Design the arm by which a sprocket pulls a comb in and out. A length of 10B roller chain, about 17 wide over its plates, lies on top of the arm as a rack.

The arm starts at the inner face of the comb's rail, a 41 mm square tube. With the comb open, the sprocket's shaft is 729 mm from that face; the comb then moves 600 mm toward it. The chain reaches 55 mm past the shaft when open. Its underside runs 41 mm below the shaft's axis, and a fixed beam's top lies 68 below it. A roller 48 mm in front of the shaft can be set under the arm with 0.4 mm play. Per arm, the sprocket pulls with 620 N and presses down with 290 N. 80 a year.

The roller decides how light this can be. As a free cantilever, a small tube would bend over 20 mm under 290 N. With the roller only 48 mm from the sprocket, the moment is 14 N m.

I use 25.4 x 19.05 x 2 tube in S235. The 19 mm height fits the 27 between chain and beam and leaves 8 clear. The width gives a ledge of about 4 mm beside the chain's plates for welding. With a modulus of 840 mm³ the press makes 17 MPa at the roller, and the pull, which acts 17 mm above the tube's middle, adds 12.

The length is 794 mm: 729 to the shaft and 65 past it, so the chain's last links lie on the bar. Under its own weight and the chain's it sags about half a millimetre and so rests on the roller. It is sawn, deburred at both ends and welded to the comb's rail.

The model, in CadQuery:

```python
"""Lower rack bar."""

import cadquery as cq

# outside width and height, wall thickness
RACK_BAR = (25.4, 19.05, 2)
COMB = (41.275, 41.275, 2.5)
CORNER = 1.5  # a tube's outside corner radius, in walls
BREAK = 0.3  # on cut edges that a hand meets, where the piece is too large to tumble
SPAN = 530  # from midway between the machine's two combs to the sprocket's shaft; COMB_OPEN starts there too
COMB_OPEN = 1280
BAR_PAST = 65
ALONG_Y = cq.Plane((0, 0, 0), (-1, 0, 0), (0, 1, 0))


def hollow(section, plane, length):
    """A tube of the section about the plane's origin."""
    w, h, wall = section
    outside = (
        cq.Workplane(plane)
        .rect(w, h)
        .extrude(length)
        .edges("|Y")
        .fillet(CORNER * wall)
    )
    inside = (
        cq.Workplane(plane)
        .rect(w - 2 * wall, h - 2 * wall)
        .extrude(length)
        .edges("|Y")
        .fillet((CORNER - 1) * wall)
    )
    return outside.cut(inside)


bar = hollow(RACK_BAR, ALONG_Y, COMB_OPEN - COMB[0] / 2 - SPAN + BAR_PAST)
bar = bar.faces("|Y").edges().chamfer(BREAK)

result = bar
```
